The back of a small excavator bucket is curved, but the bucket is built from flat pieces. Several equal pieces, side by side, form the curve.

- Two flat sides, 3 mm thick, have inner faces 34 mm apart.
- Each side has slots of 6.7 x 3.2 mm for these pieces. Slot centres lie on an arc of 52.3 mm radius, 14° apart, and each slot's long side is square to the radius.
- The bucket carries dry beans or similar, up to 75 g. Gaps between neighbours should stay well below 1 mm on the inside.
- Pupils put it together by hand, and every piece should fit in every place.
- Three go into each bucket: 9,000 a year.

Flat pieces on this arc meet at their inner faces. With 3 mm sheet the inner face lies at a radius of 50.8 mm, where full contact would need a width of 2 × 50.8 × tan 7° = 12.5 mm. I make the slat 12.3 mm wide. That leaves a gap of about 0.2 mm, which holds beans and stops neighbours from jamming.

The body is 34 mm long and its shoulders set the distance between the sides. A 6.5 mm tab at each end passes through the 3 mm side and ends flush, 40 mm over all. Tab corners are cut back 0.5 mm for easy entry.

The slat is symmetrical both ways, so it can't be fitted wrongly. It is laser-cut MDF, glued in.

The model, in CadQuery:

```python
"""Slat."""

import cadquery as cq

T = 3
LEAD_IN = 0.5  # on the corners of both tabs
BUCKET_IN = 34
SLAT_W = 12.3
SLAT_TAB = 6.5


def tabs(width, span=2 * T):
    """A bar along y whose ends are the tabs, with their lead-in."""
    return (
        cq.Workplane("XY")
        .rect(width, span)
        .extrude(T)
        .edges("|Z")
        .chamfer(LEAD_IN)
    )


def slat():
    return (
        cq.Workplane("XY")
        .rect(SLAT_W, BUCKET_IN)
        .extrude(T)
        .union(tabs(SLAT_TAB, BUCKET_IN + 2 * T))
    )


result = slat()
```
